The last moving housing of a robot's wrist swings ±125° in a fork and carries the tool's own rotary drive. The datum is where the swing axis crosses the tool axis.

- Swing reducer on the near side: 210 mm spigot, 14 mm long, face at 70 mm, sixteen M8 on 228 mm.
- Far side, from its end face at 80 mm inward: a shaft seal 100 × 10 mm, then a bearing 100 × 18 mm.
- Tool reducer: 170 mm spigot, 20 mm long, face 164 mm out, twenty M6 on 188 mm.
- Behind it, a 65 mm bearing sleeve with its flange seated at 104 mm and four M5 on 40 mm radius.
- Two 64 mm bevel gears mesh at the crossing, in grease.
- End buffers, 106 mm from the swing axis and 95 mm to the far side, touch on rays 26° either side of the tool axis. Each pushes 100 kN.
- A gauge bracket: two M5, 138 and 152 mm out, on a face 106 mm to the far side.
- Fork: 128 mm behind the axis, 108 mm on the far side, but 84 mm at a boss of 60 mm radius round the swing axis.
- Tool: 210 kg, centred 530 mm out. 1,200 a year.

The part is a closed grease room with bores on two crossing axes, at the far end of a long arm where weight costs most. An A356 sand casting round one core makes room and walls together. Three directions of machining then reach every seat.

The body is a drum round the swing axis with a short nose along the tool axis. The drum's radius is 125 mm, 3 mm inside the fork's throat, and its wall there is 14 mm. It narrows toward the far side, where only the 100 mm bearing and its seal have to fit.

The nose widens to 102 mm radius for the tool reducer's screws. Inside it, a thick collar holds the 65 mm sleeve, so the bevel gear is located by the same casting as both reducers.

A wedge-shaped lug on the far side of the nose meets the buffers, its flanks along the 26° rays. Its root has about 5,700 mm², so 100 kN shears it with 18 MPa. A slot in the lug thins the metal and leaves a strut on each side. Between the slot and the bearing's cored bore the casting is still about 54 mm thick, against 14 mm in the drum, and freezes late. A feeder has to stand on it there, where the faces are milled anyway. The nose is heavier still on both sides of the tool axis, where the collar runs into the wall behind the tool reducer: a ball of about 55 mm fits in the metal there, against 47 mm beside the slot. It needs a feeder of its own against each flank, next to the lug, cut off and ground flush afterwards. A small pad next to the lug, faced together with it, takes the gauge bracket's screws.

The model, in build123d:

```python
"""Swing housing."""

import math
from functools import cache
from typing import NamedTuple
from build123d import *

class Holes(NamedTuple):
    """Equal holes that open toward `way`. kind: drill or thread (through); blind, tap or ream (blind); spot (flat floor); seat (a fit) or face (milled)."""
    kind: str
    way: tuple
    at: list
    d: float
    depth: float
    above: float = 0  # metal that stands over the mouth before it is cut
    cored: float = 0  # the opening that is there already
    pitch: float = 0  # of a fine thread
    lead: float = 0  # length of a 30 degree lead-in for an O-ring


class Reducer(NamedTuple):
    """A cycloidal reducer: its case bears on z = 0, and its carrier's face stands at z = out."""
    flange_r: float
    flange_h: float
    body_r: float
    hub_r: float
    back: float
    out: float
    case_screws: tuple  # radius, count, thread
    hub_screws: tuple
    pins: int
    pin_r: float
    throw: float
    plate: float
    disc: float
    crank_d: float
    recess: float = 0
    module: float = 0
    wheel: int = 0
    buffer: float = 0  # length of its end stops' buffers
    buffer_h: float = 40
    buffer_angle: float = 0  # from a stop block's middle to its buffer's
    stops: tuple = ()  # a stop block lies under each of these screws and the one before
    dowels: tuple = ()  # of a stop block: diameter, and the angle of each from its middle
    bearing: tuple = ()  # inner and outer radius of heavy main bearings

    @property
    def crank_at(self):
        return self.module * (PINION_TEETH + self.wheel) / 2

    @property
    def recess_r(self):
        return math.ceil(self.crank_at + self.module * (self.wheel + 2) / 2 + 2)

    @property
    def stop_r(self):
        return self.body_r + 2 + BUFFER_W / 2

    @property
    def stop_reach(self):
        return math.ceil(math.hypot(self.stop_r + BUFFER_W / 2, self.buffer / 2)) + 1

    @property
    def stop_h(self):
        return self.buffer_h + 2

    @property
    def buffer_z(self):
        return self.stop_h - self.buffer_h / 2

    @property
    def stop_angles(self):
        return [360 * k / self.case_screws[1] for k in self.stops]

    @property
    def discs_at(self):
        return [-self.back + self.plate + 1 + k * (self.disc + 1) for k in range(3)]


FORE = (-1, 0, 0)
UP = (0, 1, 0)
NEAR = (0, 0, 1)
FAR = (0, 0, -1)


def polar(r, angle, z=0):
    return r * math.cos(math.radians(angle)), r * math.sin(math.radians(angle)), z


def on(plane, *points):
    return [tuple(plane.from_local_coords(p)) for p in points]


def ring(plane, r, count, z=0, start=None):
    """Points evenly round a plane's origin, the first half a step from its x axis."""
    return on(plane, *[polar(r, 360 * k / count + (180 / count if start is None else start), z) for k in range(count)])


def turned_to(angle, *origin):
    return Plane(origin or (0, 0, 0), polar(1, angle), NEAR)


def wedge(x0, x1, angle, inset=0):
    """A trapezium along x whose sides lie `inset` inside the two rays at an angle to x."""
    halves = [(x, (x * math.sin(math.radians(angle)) - inset) / math.cos(math.radians(angle))) for x in (x0, x1)]
    return [*((x, -y) for x, y in halves), *halves[::-1]]


POSE = {"A1": 4, "A2": -137, "A3": 139, "A4": 0, "A5": 68, "A6": 0}
STOCK = 4
DRAFT = 1.5
SEAT_CHAMFER = 0.5
TIGHT = 0.04
PITCH = {3: 0.5, 4: 0.7, 5: 0.8, 6: 1, 8: 1.25, 10: 1.5, 12: 1.75, 16: 2, 20: 2.5, 24: 3}
BEARINGS = {"6902": (15, 28, 7), "6005": (25, 47, 12), "61906": (30, 47, 9), "61907": (35, 55, 10), "61911": (55, 80, 13), "6013": (65, 100, 18), "GE40": (40, 62, 22)}
BUFFER_W = 50
SWING_LUG_ANGLE = 26
GAUGE_REACH = 42
PINION_TEETH = 18
BEND = Reducer(123, 22, 105, 92, back=14, out=62, case_screws=(114, 16, 8), hub_screws=(81, 20, 8), pins=52, pin_r=3, throw=1.1, plate=14, disc=11, crank_d=15, recess=18, module=1, wheel=58)
TWIST = Reducer(102, 18, 85, 74, back=20, out=44, case_screws=(94, 20, 6), hub_screws=(65, 12, 8), pins=40, pin_r=3, throw=1.1, plate=11, disc=8, crank_d=12, recess=17, module=1, wheel=44)
A5_FACE = Plane((0, 0, 70), polar(1, -POSE["A5"]), NEAR)
A6_FACE = Plane((-164, 0, 0), UP, FORE)
SLEEVE_AT = 104
SLEEVE_SCREWS = [polar(40, a)[:2] for a in (60, 120, 240, 300)]
SWING_SLEEVE = Plane((0, 0, 0), UP, FORE)
SWING_FAR, FLANGE_R, BRACKET, BRACKET_SCREWS = -80, 100, (94, 28, 36), [(-52, 0), (-66, 0)]
TRUNNION_SEAL = (65, 100, 10)  # outside the bearing; it runs on the pivot's sleeve
A6_GAUGE = Plane((-204, 0, -FLANGE_R - GAUGE_REACH), FORE, FAR)  # it reads a notch in the tool flange's rim
SWING_PAD = A6_GAUGE.offset(-BRACKET[2])
SWING_LUG = on(turned_to(180), *wedge(63, 130, SWING_LUG_ANGLE, 0.5))  # it meets the A5 buffers
SWING_POCKET = Plane((-105, 0, -66), UP, FAR), (44, 12)  # a slot in the lug thins the metal, and leaves a strut on each side
SWING_HUB = [(0, 70 + STOCK), (123, 70 + STOCK), (125, 0), (120, -22), (104, -48), (82, -68), (62, SWING_FAR - STOCK), (0, SWING_FAR - STOCK)]
SWING_NOSE = [(0, 40), (66, 40), (72, 66), (95, 122), (102, 142), (102, 164 + STOCK), (0, 164 + STOCK + 8)]
SWING_ROOM = [(0, 110), (101, 110), (101, 55), (96, 55), (96, 44), (110, 34), (111, 0), (106, -18), (92, -40), (78, -48), (44, -48), (44, SWING_FAR - STOCK - 2), (0, SWING_FAR - STOCK - 2)]
SWING_CUTS = {
    "A5 face": Holes("face", NEAR, on(A5_FACE, (0, 0)), 2 * BEND.flange_r + 6, 0, 33, 200),
    "A5 seat": Holes("seat", NEAR, on(A5_FACE, (0, 0)), 2 * BEND.body_r, BEND.back + 1, 0, 202),
    "A5 case": Holes("tap", NEAR, ring(A5_FACE, *BEND.case_screws[:2]), 8, 15),
    "far face": Holes("face", FAR, [(0, 0, SWING_FAR)], 140, 0, SWING_FAR - SWING_PAD.origin.Z + 2, 86),
    "lug": Holes("face", FAR, [(-117, 0, SWING_PAD.origin.Z)], 134, 0, 2),
    "bracket": Holes("tap", FAR, on(SWING_PAD, *BRACKET_SCREWS), 5, 12),
    "bearing": Holes("seat", FAR, [(0, 0, SWING_FAR)], BEARINGS["6013"][1] - TIGHT, TRUNNION_SEAL[2] + BEARINGS["6013"][2], 0, 88),
    "A6 face": Holes("face", FORE, on(A6_FACE, (0, 0)), 210, 0, STOCK + 3, 160),
    "A6 seat": Holes("seat", FORE, on(A6_FACE, (0, 0)), 2 * TWIST.body_r, TWIST.back + 1, 0, 2 * TWIST.body_r - 2 * STOCK),
    "sleeve seat": Holes("face", FORE, on(SWING_SLEEVE, (0, 0, SLEEVE_AT)), 96, 0, 39, 56),
    "sleeve bore": Holes("seat", FORE, on(SWING_SLEEVE, (0, 0, SLEEVE_AT)), 65, 46, 0, 56),
    "sleeve": Holes("tap", FORE, on(SWING_SLEEVE.offset(SLEEVE_AT), *SLEEVE_SCREWS), 5, 12),
    "A6 case": Holes("tap", FORE, ring(A6_FACE, *TWIST.case_screws[:2]), 6, 14),
}


def half_section(points, plane=Plane.XY):
    """A profile of (radius, height) points beside a plane's z axis."""
    return Face(Wire.make_polygon(on(plane, *[(r, 0, z) for r, z in points])))


def spin(points, plane=Plane.XY, mode=Mode.ADD):
    revolve(half_section(points, plane), Axis(plane.origin, plane.z_dir), mode=mode)


def rod(r, z0, z1, plane=Plane.XY, mode=Mode.ADD, bore=0):
    spin([(bore, z0), (r, z0), (r, z1), (bore, z1)], plane, mode)


def post(points, top, root, r=4):
    """A cast post that has this outline at its top, and widens toward its root by the draft."""
    with BuildSketch(Plane.XY.offset(top)) as outline:
        Polygon(*[p[:2] for p in points], align=None)
        fillet(outline.vertices(), r)
    rim = outline.sketch.face().outer_wire()
    loft([Face(rim), Pos(0, 0, root - top) * Face(rim.offset_2d(abs(root - top) * math.tan(math.radians(DRAFT))))], ruled=True)


def tap_drill(holes):
    return round(holes.d - (holes.pitch or PITCH[holes.d]), 1)


def drilled_depth(holes):
    """How far the drill's full diameter goes in a blind hole."""
    return holes.depth + {"tap": 2.5 * (holes.pitch or PITCH.get(holes.d, 0)), "ream": 1.5}.get(holes.kind, 0)


def hole_profile(holes):
    r, top = holes.d / 2, holes.above
    if holes.kind in ("tap", "ream", "blind"):
        core = {"tap": lambda: tap_drill(holes) / 2, "ream": lambda: r - 0.1, "blind": lambda: r}[holes.kind]()
        end = drilled_depth(holes)
        return list(dict.fromkeys([(0, top), (r, top), (r, -holes.depth), (core, -holes.depth), (core, -end), (0, -end - core * math.tan(math.radians(20)))]))
    island = max(-holes.cored / 2, 0)
    flare, lead = (holes.lead * math.tan(math.radians(30)), holes.lead) if holes.lead else (SEAT_CHAMFER, SEAT_CHAMFER)
    mouth = [(r + flare, top), (r, top - lead)] if holes.kind == "seat" and not island else [(r, top)]
    return [(island, top), *mouth, (r, -holes.depth), (island, -holes.depth)]


def machine(*cuts):
    for holes in cuts:
        tool = Solid.revolve(half_section(hole_profile(holes)), 360, Axis.Z)
        add([Plane(at, z_dir=holes.way) * tool for at in holes.at], mode=Mode.SUBTRACT)


@cache
def swing_outside():
    with BuildPart() as swing:
        spin(SWING_HUB)
        spin(SWING_NOSE, SWING_SLEEVE)
        post(SWING_LUG, SWING_PAD.origin.Z - 2, -50)
        post(on(SWING_PAD, (-76, 16), (-42, 16), (-42, -16), (-76, -16)), SWING_PAD.origin.Z - 2, -90)
        with BuildSketch(SWING_POCKET[0]):
            SlotOverall(*SWING_POCKET[1])
        extrude(amount=50, taper=-2 * DRAFT, mode=Mode.SUBTRACT)
    return swing.part


@cache
def swing_rooms():
    with BuildPart() as rooms:
        spin(SWING_ROOM)
        rod(52, 60, 130, SWING_SLEEVE, Mode.SUBTRACT)
        rod(60, 94, 130, SWING_SLEEVE, Mode.SUBTRACT)
        rod(101, 55, 110)
        rod(28, 50, 150, SWING_SLEEVE)
        rod(TWIST.body_r - STOCK, -TWIST.back - 1, 14, A6_FACE)
    return rooms.part


with BuildPart() as swing:
    add(swing_outside())
    add(swing_rooms(), mode=Mode.SUBTRACT)
    machine(*SWING_CUTS.values())

result = swing.part
```
